- Datum: the midpoint between two vertical side tubes of a hand cart.
- The side tubes are 23.8 mm in diameter, with centres 161 mm to the left and right of the datum.
- A bearing tube of 23.8 mm outside diameter passes through the datum from front to back. It carries a reel of strap.
- The part joins the side tubes and holds the bearing tube square to them.
- Load: the reel weighs 250 N with its heaviest coil and acts 125 mm in front of the datum.
- The reel's rim, 305 mm in radius, should not droop by more than 1 mm through twist of this part.
- The reel turns 38 mm in front; stay within 30 mm.
- Damp, unheated loading bays. 3,000 a year.

The overhung reel twists this part with 250 N x 125 mm = 31 N·m, half to each side. Twist decides the section. A 38 x 5 mm flat would turn about 1 degree, and the reel's rim would droop more than 5 mm. A closed box of 38.1 x 19.05 x 1.6 mm turns less than 0.1 degree, under 0.5 mm at the rim, with about 8 MPa of shear.

It is sawn from S235 box tube. The ends are coped to 24 mm on the mill, so that they wrap the side tubes and leave only a narrow gap to weld.

A 24 mm hole runs through both tall walls for the bearing tube. It leaves 7 mm of wall above and below, and the bearing tube can be welded at two places 19 mm apart, which holds it square. The part is powder coated with the frame.

The part in FreeCAD (millimetres):

```python
"""Crossmember."""

import FreeCAD as App
import Part
from FreeCAD import Vector

TUBE_X = 161
CROSS_H, CROSS_W, CROSS_WALL, CROSS_R = 38.1, 19.05, 1.6, 3  # crossmember
CROSS_LENGTH, COPE_D, CROSS_HOLE = 306, 24, 24  # coped to the side tubes and drilled for the bearing tube


def rounded_bar(width, height, radius):
    box = Part.makeBox(CROSS_LENGTH, width, height, Vector(-CROSS_LENGTH / 2, -width / 2, -height / 2))
    long_edges = [e for e in box.Edges if abs(e.tangentAt(e.FirstParameter).x) > 0.99]
    return box.makeFillet(radius, long_edges)


bore = rounded_bar(CROSS_W - 2 * CROSS_WALL, CROSS_H - 2 * CROSS_WALL, CROSS_R - CROSS_WALL)
cope = Part.makeCylinder(COPE_D / 2, 2 * CROSS_H, Vector(TUBE_X, 0, -CROSS_H))
copes = [cope, cope.mirror(Vector(0, 0, 0), Vector(1, 0, 0))]
cross_hole = Part.makeCylinder(CROSS_HOLE / 2, 2 * CROSS_W, Vector(0, -CROSS_W, 0), Vector(0, 1, 0))

bar = rounded_bar(CROSS_W, CROSS_H, CROSS_R).cut(bore)
for tool in copes:
    bar = bar.cut(tool)
bar = bar.cut(cross_hole).removeSplitter()

result = bar
Part.show(result)
```
